This housing holds one powered joint of a robot arm and carries the next link on its side. Heights are along the joint axis from the output seam's middle.

- Reducer: 110 mm across, seats at 34, twelve M4 on a 102 mm circle.
- Lip seal 37 × 4 at 25, inside the reducer's cup.
- Rotor bearing 42 × 7 at 34, on a 1.2 mm wave washer.
- Stator 70 × 32 at 47.
- Brake plate on a face at 88, centred in the stator's bore, four M3 at radius 41.5.
- Next link: a 104.94 mm spigot with twelve radial M4, square to the axis at height 75; that seam's middle is 70 from the axis. A 3 mm clocking pin stands 2.4 mm out of the spigot, on the side towards the cap.
- Cap: 120 mm across, its edge slanted by 14°, highest over the next link, and crossing the axis at 121, over a gasket 2 mm thick when squeezed. Six ribs, 111.8 mm across, reach 3.5 mm into the housing and centre the cap.

Cores of 2.9 mm must pass from the side opening to the cap end. Peak torque and bending are 204 N m. Dust and splashes occur. We need 1,800 a year.

A side opening, a motor seat and a cable room in one stiff piece call for a casting. At 1,800 a year a gravity die with cores pays, so I use A356 and machine only the seats.

The barrel is 120 mm across with a 4 mm wall. The motor sits in its own tube, 3.2 mm thick, which leaves 17.8 mm beside it for the cores. Three 4 mm ribs tie that tube to the barrel, and a 9 mm notch lets the motor's lead out.

The reducer bolts to a 9 mm floor, threaded right through. At 204 N m each screw carries 204 ÷ (0.051 × 12) = 333 N. A hub reaches from this floor into the reducer's cup for the lip seal, which saves length.

The neck flows into the barrel without a sharp corner, because the link's bending enters there. Its socket has a 20° ramp that leads the spigot's O-ring onto its land. The rim slants by 14°, high over the neck and low opposite, where the boards are then easier to reach.

The part in CadQuery (millimetres):

```python
"""Large housing."""

import math
import cadquery as cq

BOND = 0.05
LEAD_IN = 0.5
FINE = 0.01  # play of each fit that centres the wave generator in its reducer (H6 and h5); together they leave it 0.03 off at the worst

# seam at the neck
ring, width, lip, bore, land, throat, depth, gap = 116, 11, 112, 105, 104, 97, 11, 0.5
screws, clear, sunk = 12, 4.5, 8.96
SINK = 0.25
RAMP_Z = -3.3
RAMP = 20
PIN_D = 3
NOTCH_W = 3.1

# housing
barrel, height, reach, top, split = 120, 75, 70, 146, 121
wall, floor, bed, deck, boss_r = 4, 43, 41, 88, 41.5
brim, gear, gear_pcd, seat = 88, 110, 102, 34
m, hub, hub_z = 4, 46, 25
front, front_z, seal, washer = (30, 42, 7), 34, (30, 37, 4), 1.2
stator, stack, coil, rim = 70, 32, 5, 2.5
CAP_SLOPE = 0.25
GASKET_GAP = 2
GEAR_SCREWS = 12
PLATE_SCREWS = 4
TUBE_WALL = 3.2
BOSS_D = 8
RIB_T = 4
CAST_R = 1.6
LEAD_NOTCH = 9
MOTOR_PLUG = 240

# heights that follow from the above
stack_z = bed + 1 + coil
lead_z = stack_z + stack + coil / 2


def polar(r, angle, z=0):
    return cq.Vector(r * math.cos(math.radians(angle)), r * math.sin(math.radians(angle)), z)


def spaced(count, first=0):
    return [first + k * 360 / count for k in range(count)]


def outward(r, z, angles):
    """Places round a cylinder, looking away from its axis."""
    return [cq.Location(cq.Plane(origin=polar(r, a, z), xDir=(0, 0, 1), normal=polar(1, a))) for a in angles]


def chamfered(points):
    """Points (r, z) of an outline; a third number breaks that corner by so much."""
    out = []
    for before, here, after in zip(points[-1:] + points[:-1], points, points[1:] + points[:1]):
        for near in (before, after) if len(here) == 3 else ():
            step = here[2] / math.dist(here[:2], near[:2])
            out.append((here[0] + (near[0] - here[0]) * step, here[1] + (near[1] - here[1]) * step))
        out += [here] if len(here) == 2 else []
    return out


def turned(points):
    """A round piece, revolved about Z from its half section."""
    return cq.Workplane("XZ").polyline(chamfered(points)).close().revolve(360, (0, 0, 0), (0, 1, 0))


def stepped_bore(points):
    """The tool for a stepped bore; its points run from the mouth inward."""
    (r, mouth), end = points[0][:2], points[-1][1]
    outside = mouth + math.copysign(1, mouth - end)
    return turned([(0, outside), (r + 1, outside), (r + 1, mouth), *points, (0, end)])


def neck_ring(t):
    """One section of the neck: t runs from the round seam (0) to just under the barrel's skin (1)."""
    radius, points = barrel / 2, []
    for angle in spaced(32, 5):
        y, z, _ = polar(ring / 2, angle).toTuple()
        corner = cq.Vector(math.sqrt(radius**2 - y**2), y, z)
        normal, radial = cq.Vector(corner.x, y, 0).normalized(), cq.Vector(0, y, z).normalized()
        run = barrel * (0.045 + 0.11 * math.sin(math.radians(2 * angle)) ** 2 + 0.05 * radial.y**2)
        end = corner + (radial - normal * radial.dot(normal)).normalized() * run
        end = cq.Vector(end.x, end.y, 0).normalized() * (radius - 0.5) + cq.Vector(0, 0, end.z)
        start = cq.Vector(reach - width / 2, y, z)
        points.append(start * (1 - t) ** 2 + corner * (2 * t * (1 - t)) + end * t**2 + cq.Vector(0, 0, height))
    return points


def loop(points):
    edge = cq.Edge.makeSpline(points, periodic=True, parameters=list(range(len(points) + 1)))
    return cq.Wire.assembleEdges([edge])


def neck():
    """The neck flows from its round seam into the barrel."""
    rings = [loop(neck_ring(k / 6)) for k in range(7)]
    root = loop([cq.Vector(-5, 0.8 * p.y, p.z) for p in neck_ring(1)])
    skin, inside = cq.Solid.makeLoft(rings), cq.Solid.makeLoft([rings[-1], root], True)
    sides = [face for face in skin.Faces() + inside.Faces() if face.geomType() != "PLANE"]
    ends = [cq.Face.makeFromWires(rings[0]), cq.Face.makeFromWires(root)]
    return cq.Solid.makeSolid(cq.Shell.makeShell(sides + ends)).fix()


def housing_skin():
    end = width / 2
    barrel_outside = [
        (ring / 2, end),
        (barrel / 2 - 0.1 * (barrel - ring), end + barrel - ring),
        (barrel / 2, end + 2 * (barrel - ring)),
    ]
    return turned([(0, end), *barrel_outside, (barrel / 2, top), (0, top)]).union(cq.Workplane(obj=neck()))


def housing_room():
    """The cored room round the motor tube and in the neck, where the harness runs."""
    inner, tube = barrel / 2 - wall, stator / 2 + TUBE_WALL
    room = (
        cq.Workplane("YZ", origin=(0, 0, height))
        .circle(ring / 2 - wall - 0.5)
        .extrude(reach - depth - wall)
        .union(cq.Workplane("YZ", origin=(0, 0, height)).circle(throat / 2).extrude(barrel / 2 + 2.5))
        .cut(cq.Workplane("XY").box(4 * barrel, 4 * barrel, floor, centered=(True, True, False)))
        .union(cq.Workplane("YZ", origin=(barrel / 2 + 2, 0, height)).circle(throat / 2).extrude(barrel / 2))
    )
    room = room.union(
        cq.Workplane("XZ")
        .moveTo(0, floor)
        .lineTo(inner - CAST_R, floor)
        .tangentArcPoint((inner, floor + CAST_R), relative=False)
        .lineTo(inner, top)
        .lineTo(0, top)
        .close()
        .revolve(360, (0, 0, 0), (0, 1, 0))
    )
    # motor tube
    room = room.cut(
        cq.Workplane("XZ")
        .moveTo(0, seat)
        .lineTo(tube + 3, seat)
        .lineTo(tube + 3, floor)
        .lineTo(tube + CAST_R, floor)
        .tangentArcPoint((tube, floor + CAST_R), relative=False)
        .lineTo(tube, deck)
        .lineTo(0, deck)
        .close()
        .revolve(360, (0, 0, 0), (0, 1, 0))
    )
    # bosses for the brake plate
    room = room.cut(
        cq.Workplane("XY").polarArray(boss_r - 1, 45, 360, PLATE_SCREWS).slot2D(2 + BOSS_D, BOSS_D).extrude(deck)
    )
    # ribs from the motor tube to the wall
    room = room.cut(
        cq.Workplane("XY").polarArray(barrel / 2, 90, 180, 3).rect(barrel / 2, RIB_T).extrude(stack_z + stack / 2)
    )
    # way out for the motor's lead
    return room.union(
        cq.Workplane("XY", origin=(0, 0, lead_z - 2.5))
        .box(tube + 1, LEAD_NOTCH, top - lead_z - 10, centered=(False, True, False))
        .rotate((0, 0, 0), (0, 0, 1), MOTOR_PLUG)
    )


def reducer_bore():
    """The reducer's seat, the cast recess inside it, and the hub that reaches into the flexspline."""
    return [
        (gear / 2, width / 2, LEAD_IN), (gear / 2, seat),
        (brim / 2, seat), (brim / 2 - 1.5, seat + 1.5), (hub / 2, seat + 1.5, 3.5), (hub / 2, hub_z),
    ]


def motor_bore():
    """From the deck down over the seats of stator, front bearing and wave washer."""
    outer, coils, bearing = (stator + BOND) / 2, stator / 2 - rim + 1, (front[1] + FINE) / 2
    return [
        (outer, deck, LEAD_IN), (outer, stack_z), (coils, stack_z), (coils, bed),
        (bearing, bed, LEAD_IN), (bearing, front_z - washer),
    ]


def seal_bore():
    """From the reducer's side over the lip seal's seat, and through the shoulder between seal and bearing."""
    r, shoulder = seal[1] / 2, hub_z + seal[2]
    return [(r, hub_z, LEAD_IN), (r, shoulder), (r - 1, shoulder), (r - 1, front_z + 1)]


def housing_body():
    """A housing with its cored rooms and turned seats, before the neck gets its end."""
    cap_plane = cq.Plane(origin=(0, 0, split - GASKET_GAP), xDir=(1, 0, CAP_SLOPE), normal=(-CAP_SLOPE, 0, 1))
    deck_holes = cq.Workplane("XY", origin=(0, 0, deck)).polarArray(boss_r, 45, 360, PLATE_SCREWS)
    return (
        housing_skin()
        .cut(housing_room())
        .cut(stepped_bore(reducer_bore()))
        .cut(stepped_bore(motor_bore()))
        .cut(stepped_bore(seal_bore()))
        .cut(cq.Workplane(cap_plane).rect(4 * barrel, 4 * barrel).extrude(barrel))
        .cut(
            cq.Workplane("XY", origin=(0, 0, seat))
            .polarArray(gear_pcd / 2, 15, 360, GEAR_SCREWS)
            .circle(m / 2)
            .extrude(floor - seat + 1)
        )
        # M3 threads, then three pitches of tap drill
        .cut(deck_holes.circle(3 / 2).extrude(-8))
        .cut(deck_holes.circle((3 - 0.5) / 2).extrude(-(8 + 3 * 0.5)))
    )


def socket_inside():
    """From the mouth over the ramp and the O-ring's land to the shoulder on which the spigot stops."""
    ramp_end = RAMP_Z - (bore - land) / 2 / math.tan(math.radians(RAMP))
    return [(bore / 2, width / 2 - gap, LEAD_IN), (bore / 2, RAMP_Z), (land / 2, ramp_end), (land / 2, -depth)]


def countersunk_hole():
    """A hole through the socket's lip, down from z = 0."""
    head, r, end = sunk / 2, clear / 2, -(lip - bore) / 2 - 1
    return turned([(0, end), (r, end), (r, r - head), (head + 1, 1), (0, 1)])


# The seam at the housing's neck; z points out of the neck.
frame = cq.Location(cq.Plane(origin=(reach, 0, height), xDir=(0, 0, 1), normal=(1, 0, 0)))

low, high = -width / 2 - 1, width / 2 - gap
socket = turned([((land - 1) / 2, low), (lip / 2, low), (lip / 2, high), ((land - 1) / 2, high)])
case = housing_body().union(cq.Workplane(obj=socket.val().moved(frame)))
case = case.cut(cq.Workplane(obj=stepped_bore(socket_inside()).val().moved(frame)))

# Countersunk holes through the socket's lip, and the notch for the clocking pin.
hole = countersunk_hole().val()
for place in outward(lip / 2 - SINK, -gap / 2, spaced(screws, 180 / screws)):
    case = case.cut(cq.Workplane(obj=hole.moved(frame * place)))
notch = cq.Workplane("XY").box((ring - bore) / 2 + 2, NOTCH_W, width, centered=(False, True, False)).translate(
    (bore / 2 - 1, 0, -gap / 2 - PIN_D / 2 - 0.5)
)
case = case.cut(cq.Workplane(obj=notch.val().moved(frame)))

result = case
```
